This plate is the lower jaw of a clamp that holds the four arms of an 8 kg quadcopter. Datum: plate centre, X along the body.

- Four flat arms leave at 45° to X and lie on the upper face. Support them to at least 45 mm from the centre.
- Under full thrust each root presses down with about 206 N, 21.6 mm from the centre.
- M3 countersunk screws (ISO 7046) enter from below at (±15.3, ±15.3), (±28.3, ±28.3) and (±20, ±5). None may stand proud, as the frame rests on this face.
- The screws at (±20, ±5) are 14 mm long and must end level with nuts whose tops are 11.4 mm above the upper face.
- A strap, 15 × 2 mm, passes vertically at X = 0, between Y = 31 and 34 on each side, and pulls against the lower face.
- Outdoor use. Light weight matters.
- Finish in one clamping.
- 10,000 a year.

Everything that needs shaping is on the lower face: screw heads and strap edges. A flat plate routed with that face up therefore needs one clamping. I use 3 mm twill carbon-epoxy, which is light and stiff.

Eight countersinks are 6.5 mm across and set the heads 0.1 mm under the face. The four at (±20, ±5) have another duty. With a 3 mm plate, the nut tops are 14.4 mm above the lower face, so a 14 mm screw must start 0.4 mm inside. That takes a 7.1 mm countersink. Its cone is 1.95 mm deep, and the arm behind it backs up the remaining plate.

The strap slots are 30 × 3 mm, centred at Y = ±32.5. A 4 mm band outside them brings the width to 76 mm. The plate is also 76 mm long, with 6 mm corner radii, and reaches 51 mm along each arm. A 0.2 mm chamfer round the lower outline and slots takes off the sharp edge where straps pull.

CAD program (build123d, mm):

```python
"""Bottom plate."""

from math import sqrt
from build123d import *

PLATE_T = 3
EDGE_BREAK = 0.2  # on the underside, where straps pull; all other edges are square, and eased by tumbling
HOLE_D = 3.2  # ISO 273 fine, M3
SINK_D = 6.5  # 90 degree countersink for ISO 7046 M3
CLAMP_SINK_D = 7.1  # deeper, so that the clamp screws fill their nuts
STACK = 30.6  # hole square of the controller and motor driver boards, M3
STANDOFF_R = 40  # inner standoffs, on the arms' centrelines
PAIR_Y = 5  # the clamp screws stand in pairs about the centreline
CLAMP_X = 20
BODY_W = 76
STRAP_SLOT_L, STRAP_SLOT_W, STRAP_SLOT_Y = 30, 3, 32.5
BOTTOM_L, BOTTOM_CORNER_R = 76, 6


def four(x, y):
    """A place and its mirror images in both centrelines."""
    return [(x, y), (-x, y), (-x, -y), (x, -y)]


POSTS = four(STACK / 2, STACK / 2)
CLAMP_SCREWS = four(CLAMP_X, PAIR_Y)
INNER_STANDOFFS = four(STANDOFF_R / sqrt(2), STANDOFF_R / sqrt(2))


def underside(part):
    return part.faces().sort_by(Axis.Z)[0]


with BuildPart() as plate:
    with BuildSketch():
        RectangleRounded(BOTTOM_L, BODY_W, BOTTOM_CORNER_R)
        with GridLocations(0, 2 * STRAP_SLOT_Y, 1, 2):
            SlotOverall(STRAP_SLOT_L, STRAP_SLOT_W, mode=Mode.SUBTRACT)
    extrude(amount=PLATE_T)
    chamfer(underside(plate.part).edges(), EDGE_BREAK)
    # heads sunk in the underside, so that the frame lies flat
    with Locations(Plane.XY.reverse()), Locations(POSTS + INNER_STANDOFFS):
        CounterSinkHole(HOLE_D / 2, SINK_D / 2, counter_sink_angle=90)
    with Locations(Plane.XY.reverse()), Locations(CLAMP_SCREWS):
        CounterSinkHole(HOLE_D / 2, CLAMP_SINK_D / 2, counter_sink_angle=90)

result = plate.part
```
